The cutting deck of a slope mower is a 3 mm steel tray, 738 mm wide inside its folded skirts, and it carries 46 kg of engine, alternator and cutter on a plate at its middle, with their centre of mass about 50 mm ahead of the crankshaft. Two stiffeners beneath, 104 mm ahead of and behind the crankshaft, must bring that load out to the skirts through jolts of 3 g. The tray's bends have an inside radius of 3.5 mm, and the ends of the spinning knife bolts come up to 51 mm below its underside. Cut grass and stones strike everything in there; 1,000 a year.

A flat strip on edge is stiff for its weight, and it gives wet grass no pocket to pack into. Jolts of 3 g on 46 kg make 1.35 kN. As the mass sits 50 mm forward, the front rib takes (104 + 50) / 208 of that, or 1.0 kN. Taken at mid-span with no help from the deck, that is 1,000 × 738 / 4 = 185 N·m. A strip of 4.76 × 40 mm has a section modulus of 1,269 mm³ and sees 145 MPa, which S235 carries, as it yields at 235 MPa.

The 40 mm depth leaves 11 mm above the knife bolts. The rib fills the full 738 mm, so that its ends can be welded to the skirts as well as its top to the deck. Both top corners are cut off at 6.5 mm to pass the tray's bends. It is laser-cut, and its edges are broken by 0.25 mm to hold the paint.

The part in FreeCAD (millimetres):

```python
"""Deck rib. Two of these carry the engine plate out to the skirts, above the knives' nuts"""

import FreeCAD as App
import Part
from FreeCAD import Vector

SHEET = 3.04
PLATE = 4.76
SHEET_R = 3.5
EDGE_BREAK = 0.25  # the flat blank is brushed on both faces
DECK_Y = 372
RIB_H = 40


def break_edges(sheet, t, edge):
    """Breaks the cut edges on the flats of the sheet that is being built."""
    return sheet.makeChamfer(edge, [e for e in sheet.Edges if e.BoundBox.XLength < t / 2])


half, corner = DECK_Y - SHEET, SHEET_R + 3
side = [(half - corner, 0), (half, -corner), (half, -RIB_H)]
points = [Vector(-PLATE / 2, y, z) for y, z in side + [(-y, z) for y, z in side[::-1]]]
rib = Part.Face(Part.makePolygon(points + points[:1])).extrude(Vector(PLATE, 0, 0))
rib = break_edges(rib, PLATE, EDGE_BREAK)

result = rib
Part.show(result)
```
